Background: the underside of a watertight servo needs a removable closure, opened by owners at home.

Requirements, with heights in mm from the servo's base and x, y from its centre:

- Closes a housing whose edge is at 2.2, with an outline of 38.2 x 19.4 there. The housing's screw posts end at 3.1.
- Compresses a gasket, 0.5 wide and 0.95 high, to 0.7 against the housing, just inside the housing's 0.4 mm outer skirt.
- Takes four 1.7 mm screws at (±16.7, ±7.3). Heads are 3.5 across and 1.3 high and may not stand below the base. A 1.7 x 0.5 ring seals under each.
- Stays clear of a motor centred at (-9.3, 0). Its body, 16 across, ends at 3.3, and the boss under it, 5 across, at 1.8.
- Supports a foam pad, 8 x 6 x 3, centred at (7.5, 1.4), which presses up on a board whose underside is at 5.5.
- 50,000 a year.

The closure is a shallow tray moulded in PA6-GF30, whose glass filling adds stiffness to hold the gasket down between four corner screws.

Its rim is 0.9 mm high and 0.9 wide and stands 1.12 mm inside the outline. With the housing's 0.4 mm skirt that leaves a 0.72 mm groove for the gasket. The housing's posts land on the cover at 3.1, so the squeeze is fixed by the mouldings and not by the owner's screwdriver.

The corners are cut back 1.35 mm deep, which sinks the 1.3 mm heads. A counterbore 0.4 deep under each head squeezes the 0.5 mm ring by a fifth.

The floor is 1.0 mm thick and leaves 0.8 under the motor's boss. The motor's body overhangs the rim and two of the screw pads, which end at 3.1, and clears them by 0.2. Three ribs rise to 3.49, so the 3 mm foam is pressed to 2.0 against the board. Ribs do this without a thick block that would sink as it cools.

The model, in build123d:

```python
"""Bottom cover."""

import math
from build123d import *

CASE_L = 38.6
CASE_W = 19.8
CORNER_R = 1.1
DRAFT = 0.5
BASE_SEAM_Z = 2.2
BASE_EDGE_R = 0.8
BASE_LEAN = 6
FLOOR = 1.0
RIB = 0.9
LEAD_IN = 0.3
LUG_Z = 25.2
SKIRT = 0.4
GLAND_W = 0.72
RIM_W = 0.9
RIM_H = 0.9  # of the bottom cover
SCREW_X = 16.7
SCREW_Y = 7.3
SCREW_SEAT_Z = 1.35
SCREW_CLEAR = 1.8
SCREW_GLAND = (2.9, 0.4)
NOTCH_R = 2.0  # the cover's corners are cut back this far round each screw
BOARD_Z = 5.5
FOAM = (8, 6, 3)
FOAM_X = 7.5
FOAM_Y = 1.4  # clear of the soldered joints
FOAM_SQUEEZE = 0.33
FOAM_RIBS = 3
SLOPE = math.tan(math.radians(DRAFT))
FOAM_Z = BOARD_Z - FOAM[2] * (1 - FOAM_SQUEEZE)
CORNERS = [(sx, sy) for sx in (-1, 1) for sy in (-1, 1)]
SCREWS = [(sx * SCREW_X, sy * SCREW_Y) for sx, sy in CORNERS]
UP = (Align.CENTER, Align.CENTER, Align.MIN)


def level(z):
    return Plane.XY.offset(z)


def taper_at(z):
    """How far the case's wall has drawn in at height z."""
    return abs(z - LUG_Z) * SLOPE


def outline(z, inset=0.0, radius=None):
    """The case's section at height z. Inset outlines turn their corners about the screws."""
    edge = inset + taper_at(z)
    with BuildSketch(level(z)) as section:
        RectangleRounded(CASE_L - 2 * edge, CASE_W - 2 * edge, radius or (CASE_W / 2 - SCREW_Y - edge if inset else CORNER_R))
    return section.sketch


def seam(z, inset):
    """The outline at the seam with the housing, drawn in by inset and set at height z."""
    return Pos(0, 0, z - BASE_SEAM_Z) * outline(BASE_SEAM_Z, inset)


def corner_blocks(z, radius):
    """The four corners of the case, each reaching radius past its screw."""
    size = 8
    with BuildSketch(level(z)) as blocks:
        with Locations(*[(sx * (SCREW_X - radius + size / 2), sy * (SCREW_Y - radius + size / 2)) for sx, sy in CORNERS]):
            RectangleRounded(size, size, radius)
    return blocks.sketch


def tray(z):
    """What lies inside the bottom cover's rim at height z, less a pad round each screw."""
    with BuildSketch(level(z)) as floor:
        add(seam(0, SKIRT + GLAND_W + RIM_W))
        add(corner_blocks(0, NOTCH_R + RIB), mode=Mode.SUBTRACT)
    return floor.sketch


with BuildPart() as cover:
    extrude(outline(BASE_SEAM_Z), BASE_SEAM_Z, dir=(0, 0, -1), taper=BASE_LEAN)
    fillet(cover.edges().group_by(Axis.Z)[0], BASE_EDGE_R)
    extrude(corner_blocks(0, NOTCH_R), SCREW_SEAT_Z, mode=Mode.SUBTRACT)
    extrude(outline(BASE_SEAM_Z, SKIRT + GLAND_W), RIM_H)
    chamfer(cover.edges().group_by(Axis.Z)[-1], 0.1)
    extrude(tray(FLOOR), BASE_SEAM_Z + RIM_H - FLOOR, mode=Mode.SUBTRACT)
    fillet(cover.edges().filter_by_position(Axis.Z, FLOOR - 0.01, FLOOR + 0.01).filter_by(Plane.XY), LEAD_IN)
    with BuildSketch(level(FOAM_Z)):  # ribs that carry the foam pad
        with Locations((FOAM_X, FOAM_Y)):
            with GridLocations(0, (FOAM[1] - RIB) / (FOAM_RIBS - 1), 1, FOAM_RIBS):
                RectangleRounded(FOAM[0], RIB - 0.1, LEAD_IN)
    extrude(amount=FLOOR - FOAM_Z, taper=-1)
    with Locations(*[(x, y, SCREW_SEAT_Z) for x, y in SCREWS]):
        Cylinder(SCREW_CLEAR / 2, BASE_SEAM_Z, align=UP, mode=Mode.SUBTRACT)
        Cylinder(SCREW_GLAND[0] / 2, SCREW_GLAND[1], align=UP, mode=Mode.SUBTRACT)

result = cover.part
```
